Three 1.5 mm wires leave a servo through a notch in its lower shell. Seal them to IP54, and make sure a tug on the lead cannot pull the seal out.

Zero is the notch's centre on the shell's outer face; in is into the case. The notch is 5.4 mm wide with a round bottom, and open to the seam 4 mm up. The wall is 1.45 mm thick. Behind it is a flat seat 8.6 mm wide, with the floor 4.5 mm down, and you may go 5 mm in. The upper shell's lip comes down to 2.4 mm above zero, from 1.6 to 2.42 mm in; behind it is open. A 0.9 mm sealing cord crosses the notch just outside the lip, in a groove 0.64 mm wide, from 2.8 mm up to the seam.

Outside, the frame leaves a relief 10 mm wide and 5 mm deep. Mud and rain; 100,000 a year.

A soft plug must fill the notch, grip the wires and lock into both shells. EPDM stands weather well, and moulding gives the undercuts.

The neck is drawn 0.35 mm larger than the notch all round, so closing the case squeezes it tight. A step in its top continues the cord's groove, and the cord presses on rubber there without a break.

Outside is a disc, 8.8 mm across and 1.4 mm thick, that covers the notch except for its two top corners, which the neck fills, and fits the frame's relief. Inside is a flange, 8.4 mm wide and 2.1 mm thick, that overlaps the notch by 1.5 mm a side. From it a hook, 5 mm wide and 1.2 mm thick, rises behind the upper shell's lip, so a pull on the lead is taken by both shells.

The three holes are 1.3 mm for 1.5 mm wires, so each is gripped and sealed on its own. They stand in a triangle, 1.05 mm from the centre, with 0.5 mm of rubber between them.

CAD program (CadQuery, mm):

```python
"""Grommet, drawn where it sits in the case: the brief's zero is at x = -20.2, y = 0, z = 5.8; +x is in and +z is up."""

import math
import cadquery as cq

LENGTH = 40.4
LOWER_SEAM = 9.8
EDGE = 0.3
LIP_L, LIP_W, LIP_CUT = 37.2, 17, 4.9  # the eight-sided lip at each seam, inside the screws
LIP_T = 0.82
LIP_H = 1.6
LIP_R = 2.5
LIP_PLAY = 0.1
GLAND_W = 0.64
GLAND_H = 1.2
FLOOR = 1.3
INSIDE_R = 0.5
END_PLAY = 0.05
WIRE_HOLE = 1.3
WIRE_RING = 1.05
GROMMET_Z, GROMMET_D, GROMMET_T, GROMMET_NECK, GROMMET_SQUEEZE = 5.8, 8.8, 1.4, 5.4, 0.35
GROMMET_BACK, GROMMET_BACK_W, GROMMET_HOOK_W = 2.1, 8.4, 5  # its flange behind the wall and its hook behind the lip


def lip_block(z, height, grow=0.0):
    """The eight-sided outline of the lips, grown all round and raised from z by height."""
    x, y = LIP_L / 2 + grow, LIP_W / 2 + grow
    c = LIP_CUT + grow * (2 - math.sqrt(2))
    points = [(x, y - c), (x - c, y), (c - x, y), (-x, y - c), (-x, c - y), (c - x, -y), (x - c, -y), (x, c - y)]
    return (
        cq.Workplane("XY", origin=(0, 0, z))
        .polyline(points)
        .close()
        .extrude(height)
        .edges("|Z")
        .fillet(LIP_R + grow)
    )


def polar(radius, degrees):
    return radius * math.cos(math.radians(degrees)), radius * math.sin(math.radians(degrees))


def notch_outline(x, grow=0.0):
    """The cable notch, open to the lower seam, grown all round."""
    r = GROMMET_NECK / 2 + grow
    top = LOWER_SEAM + grow - GROMMET_Z
    return (
        cq.Workplane("YZ", origin=(x, 0, GROMMET_Z))
        .moveTo(r, 0)
        .lineTo(r, top)
        .lineTo(-r, top)
        .lineTo(-r, 0)
        .threePointArc((0, -r), (r, 0))
        .close()
    )


def wire_places():
    """Black, red and white in the grommet, as (y, z)."""
    return [(y, GROMMET_Z + z) for y, z in (polar(WIRE_RING, a) for a in (90, 210, 330))]


outside, inside, foot = -LENGTH / 2, -LIP_L / 2 - LIP_PLAY, LOWER_SEAM - LIP_H

grommet = (
    cq.Workplane("YZ", origin=(outside, 0, GROMMET_Z))
    .circle(GROMMET_D / 2)
    .extrude(-GROMMET_T)
    .faces("<X")
    .edges()
    .fillet(0.5)
)

# neck, drawn free, that is squeezed into the notch, with the gasket's rebate
neck = notch_outline(outside, GROMMET_SQUEEZE).extrude(inside - outside + END_PLAY)
grommet = grommet.union(neck).cut(lip_block(LOWER_SEAM - GLAND_H, 2 * GLAND_H, GLAND_W))

# flange behind the wall, and hook behind the upper shell's lip
flange = (
    cq.Workplane("XY", origin=(inside + END_PLAY, 0, FLOOR + EDGE))
    .box(GROMMET_BACK, GROMMET_BACK_W, foot - FLOOR - EDGE, centered=(False, True, False))
    .edges("|X")
    .fillet(INSIDE_R)
)
hook = cq.Workplane("XY", origin=(inside + END_PLAY + LIP_PLAY + LIP_T, 0, foot)).box(
    GROMMET_BACK - LIP_PLAY - LIP_T, GROMMET_HOOK_W, LIP_H + GROMMET_SQUEEZE, centered=(False, True, False)
)
grommet = grommet.union(flange).union(hook)

wires = (
    cq.Workplane("YZ", origin=(outside, 0, 0))
    .pushPoints(wire_places())
    .circle(WIRE_HOLE / 2)
    .extrude(GROMMET_D, both=True)
)

result = grommet.cut(wires)
```
